At the end of a spray lance, a bought misting tip has to be joined to a thin steel tube, and staff must be able to change the tip when it clogs.

- Tube: 6.35 mm outside, 1 mm wall, cut square, with no thread.
- Tip: M5 stud, 10 mm long, under a flat head 11 mm across. It seals on an O-ring of 5 × 1.5 round the stud, under the head.
- The tip points along the tube's axis.
- Pressure: 6 bar in use, 8 bar at the safety valve.
- Medium: oxidising disinfectant, inside and as mist outside.
- Knocks against door frames are likely.
- Quantity: 240 a year.

The joint is a small round adapter, so I turn it from PVC bar, which the disinfectant doesn't attack and which glues well.

The tube goes 12 mm into a 6.5 mm bore, up to a step. At 8 bar the liquid pushes with 0.8 × 33 = 26 N. Spread over 240 mm² of glue that is 0.11 MPa, so no thread is needed on the tube.

Beyond the step the body is 12 mm long and tapped M5 right through, so the 10 mm stud never bottoms. Its end face has a seat 8.8 mm across and 1.2 mm deep. The tip's head closes metal to plastic, and the 1.5 mm ring is squeezed by a fifth however hard the tip is tightened.

The body is 15 mm across at the tip, leaving a 3 mm wall round the seat, and 12 mm across at the other end. Edges are chamfered. Being PVC, the thread will wear with many tip changes; the nozzle is then replaced with the lance.

The model, in FreeCAD:

```python
"""Nozzle. Takes the misting tip, and seats its O-ring."""

import FreeCAD as App
import Part
from FreeCAD import Vector

NOZZLE_L = 12
TIP_THREAD = (5, 10)
SEAL_SEAT = (8.8, 1.2)
LANCE_HOLE = 6.5


def section(corners):
    """Half of the section of a round piece, from corners (radius, height); a third number breaks that corner by a chamfer."""
    points = []
    for before, corner, after in zip([corners[-1], *corners], corners, [*corners[1:], corners[0]]):
        at = Vector(corner[0], 0, corner[1])
        if len(corner) > 2:
            for near in (before, after):
                points.append(at + (Vector(near[0], 0, near[1]) - at).normalize() * corner[2])
        else:
            points.append(at)
    return Part.Face(Part.makePolygon([*points, points[0]]))


nozzle = section([(LANCE_HOLE / 2, -12), (6, -12, 1), (6, -4), (7.5, -4, 0.5), (7.5, NOZZLE_L, 1), (TIP_THREAD[0] / 2, NOZZLE_L), (TIP_THREAD[0] / 2, 0), (LANCE_HOLE / 2, 0)]).revolve(Vector(0, 0, 0), Vector(0, 0, 1), 360)

seat_d, seat_depth = SEAL_SEAT
nozzle = nozzle.cut(Part.makeCylinder(seat_d / 2, seat_depth, Vector(0, 0, NOZZLE_L - seat_depth)))

result = nozzle
Part.show(result)
```
